- Throttles liquid propane between a filter drier and the evaporator of a chiller with 580 W of cooling: from 13 to 21 bar down to between 1.7 and 6 bar. It has no moving parts.
- Coordinates in mm from the cabinet's centre and the bench: x right, y rearward, z up.
- Drier outlet: (90, 95, 31), opening rearward. Its neck is 2.4 in bore and 9.5 long.
- Evaporator inlet: (68.5, 112, 338), opening rearward. A bush in it is 2.4 in bore and reaches 6 inside.
- Between them lies a shelf, top at z 260, with an 8 mm hole at (90, 156).
- Free space above the shelf: from tank insulation at y 98 to a rear panel at y 209, above a drip pan's rim at z 270.
- Both ends are silver-brazed, the last joints of the circuit. The compressor shakes the frame. 1,000 a year.

A long fine bore does the throttling, so length and bore are the design. I start with 1.0 mm and 1.64 m; tests on the running circuit must settle the length.

The ends are only about 0.4 m apart along the route, so the rest is wound into eight turns of 24 mm radius above the shelf. They lie side by side between x 68.5 and 90, which carries the tube across from one neighbour to the other. The coil clears the insulation by 9 mm and the pan's rim by 5 mm. It is springy too, so small movements between tank and base don't load the joints.

Copper tube 2.3 mm outside leaves a 0.65 mm wall, thick enough to keep the bore round in the 8 mm bends.

The tips go deep: 14 mm into the evaporator, 8 mm past the bush, and 12 mm into the drier, 2.5 mm past its neck. Solder drawn along the joint can't reach the bore and block it.

The model, in build123d:

```python
"""Capillary."""

from build123d import *

COIL_X = 68.5
COIL_Z = 338
TAIL_Y = 112
DRIER_X = 90
DRIER_Z = 31
DRIER_L = 95
CAPILLARY_D, CAPILLARY_WALL, CAPILLARY_R, CAPILLARY_TURNS, CAPILLARY_Y, CAPILLARY_Z = 2.3, 0.65, 24, 8, 156, 300
CAPILLARY_BEND = 8
CAPILLARY_ENDS = (TAIL_Y - 14, DRIER_L - 12)
Z = Vector(0, 0, 1)
CUT = Mode.SUBTRACT


def pipe(path, d, bore):
    with BuildSketch(Plane(path @ 0, z_dir=path % 0)) as section:
        Circle(d / 2)
        Circle(bore / 2, mode=CUT)
    sweep(section.sketch, path)


def capillary_path():
    """Its origin is where the run from the evaporator meets the coil."""
    across = DRIER_X - COIL_X
    step, top, low = across / (2 * CAPILLARY_TURNS), COIL_Z - CAPILLARY_Z, DRIER_Z - CAPILLARY_Z
    with BuildLine(mode=Mode.PRIVATE) as path:
        FilletPolyline((0, CAPILLARY_ENDS[0] - CAPILLARY_Y, top), (0, 0, top), (0, 0, 0), radius=CAPILLARY_BEND)
        turns = [(k * step, -2 * CAPILLARY_R * (k % 2), 0) for k in range(2 * CAPILLARY_TURNS + 1)]
        for k, ends in enumerate(zip(turns, turns[1:])):
            TangentArc(*ends, tangent=Z if k % 2 else -Z)
        FilletPolyline((across, 0, 0), (across, 0, low), (across, CAPILLARY_ENDS[1] - CAPILLARY_Y, low), radius=CAPILLARY_BEND)
    return path.wire()


with BuildPart() as part:
    pipe(capillary_path(), CAPILLARY_D, CAPILLARY_D - 2 * CAPILLARY_WALL)

result = part.part
```
